One seal is wanted for a motor's power outlet: under the cover and round the lead, to IP54, at about 120 °C. 20,000 a year.

Heights are from the shaft's axis, lengths from the mounting face, in mm.
- Housing: flat top at 19, in two parts that meet at length 43.
- Cover: rim at 19.6, on three hard feet of 4 diameter, at length 31.8 (9.7 either side of the middle) and 61.5 (middle). Round each foot is a flat boss, level with the rim, 8.8 across at the front two and 7.8 at the rear one. Its outline is 25.6 wide from 21.2 to 43.5, then narrows to 16.4 at 66. Walls are 1.8 thick.
- Inside the cover's front: free from 23 (23.4 at the ceiling) to 27.1 in length, ceiling at 30, width 21.9 at the rim and 16.6 at the ceiling.
- Lead: 7 thick, centred at height 25.3, running lengthwise through a slot in the front wall. The slot is 7.6 wide at the lead, widens to 8.2 at the rim and is open downward, so that the cover can be lowered over the lead.

The lead's slot is open at the bottom, so a flat gasket alone would leave a hole under the lead. One silicone moulding therefore does both jobs; silicone stays elastic at 120 °C.

The frame is 0.8 mm thick and is squeezed to 0.6 mm, where the cover's feet stop it. It reaches 0.3 mm outside the cover's wall and 0.2 mm inside, and so bridges the joint between the housing parts. Rings round the feet seal the screws.

In front stands a block 2.9 mm long. It is about 0.75 mm a side wider than the cover's inside and 0.3 mm taller. As the cover comes down, its leaning walls wedge the block onto the lead, whose hole is 6.6 mm for a 7 mm jacket. Its length leaves room for the bulge. Silicone gives way but keeps its volume: cover and lead squeeze the block's section from 201 to 175 mm², while the room is 4.1 mm long at the rim and only 3.7 mm at the ceiling. A block of 3.6 mm would grow to 4.1 mm, and the surplus would creep out along the lead or hold the cover off its feet. The 2.9 mm grow to 3.3 mm under the squeeze, and to 3.6 mm at 120 °C, where silicone has swollen by about 8% in volume.

A tongue 7.9 mm wide closes most of the slot, up to 0.2 mm below the lead; the block behind it does the sealing.

The model, in FreeCAD:

```python
"""Cover gasket. A flat frame, with a block that fills the cover's front from wall to wall; the cover's leaning sides wedge it onto the lead."""

import FreeCAD as App
import Part
from FreeCAD import Vector

FRAME = 38
HALF = FRAME / 2
COVER_GASKET_T, COVER_SQUEEZE = 0.6, 0.2
COVER_Y = HALF + COVER_GASKET_T
COVER_TOP_Y = 31.8
COVER_Z = 21.2
COVER_WAIST_Z = 43.5
COVER_END_Z = 66
COVER_HALF = 12.8
COVER_TOP_HALF = 9.7
COVER_TAIL_HALF = 8.2
COVER_WALL = 1.8
COVER_SCREWS = [(-9.7, 31.8), (9.7, 31.8), (0, 61.5)]  # X, Z
FOOT_D = 4
OUTLET_Y, OUTLET_W = 25.3, 7.6
GRIP_L, GRIP_TOP_SQUEEZE, GRIP_SIDE_SQUEEZE = 2.9, 0.3, 0.7  # squeezed and hot, the block grows to 3.6 long, in a room of 3.7
GRIP_Z = COVER_Z + COVER_WALL + 0.4
POWER_LEAD_D = 7
LEAD_SQUEEZE = 0.2


def cover_plan(grow):
    """The cover's outline on the housings, drawn on a level plane."""
    side = [(COVER_HALF, COVER_Z), (COVER_HALF, COVER_WAIST_Z), (COVER_TAIL_HALF, COVER_END_Z)]
    outline = side + [(-x, z) for x, z in side[::-1]]
    points = [Vector(x, HALF, z) for x, z in outline]
    return Part.Face(Part.makePolygon(points + points[:1])).makeOffset2D(grow)


def screw_cylinders(radius, height):
    """Upright cylinders at the cover's screws."""
    return [Part.makeCylinder(radius, height, Vector(x, HALF, z), Vector(0, 1, 0)) for x, z in COVER_SCREWS]


slope, top = (COVER_HALF - COVER_TOP_HALF) / (COVER_TOP_Y - COVER_Y), COVER_TOP_Y - COVER_WALL + GRIP_TOP_SQUEEZE
block = [(COVER_HALF - COVER_WALL + GRIP_SIDE_SQUEEZE - slope * (y - COVER_Y), y) for y in (HALF, top)]

thickness = COVER_GASKET_T + COVER_SQUEEZE
up = Vector(0, thickness, 0)
front = Part.makeBox(FRAME, thickness, HALF, Vector(-HALF, HALF, GRIP_Z + GRIP_L - HALF))
opening = cover_plan(-COVER_WALL - 0.2).extrude(up)
opening = opening.cut([front] + screw_cylinders(FOOT_D / 2 + 1.6, thickness))
frame = cover_plan(0.3).extrude(up).cut(opening)
frame = frame.cut(screw_cylinders(FOOT_D / 2 + 0.1, thickness))

points = [Vector(x, y, GRIP_Z) for x, y in block + [(-x, y) for x, y in block[::-1]]]
grip = Part.Face(Part.makePolygon(points + points[:1])).extrude(Vector(0, 0, GRIP_L))

tongue = Part.makeBox(
    OUTLET_W + 0.3,
    OUTLET_Y - POWER_LEAD_D / 2 - 0.2 - HALF,
    GRIP_Z - COVER_Z,
    Vector(-(OUTLET_W + 0.3) / 2, HALF, COVER_Z + 0.3),
)
lead = Part.makeCylinder(POWER_LEAD_D / 2 - LEAD_SQUEEZE, GRIP_L, Vector(0, OUTLET_Y, GRIP_Z))

gasket = frame.fuse([grip, tongue]).cut(lead).removeSplitter()

result = gasket
Part.show(result)
```
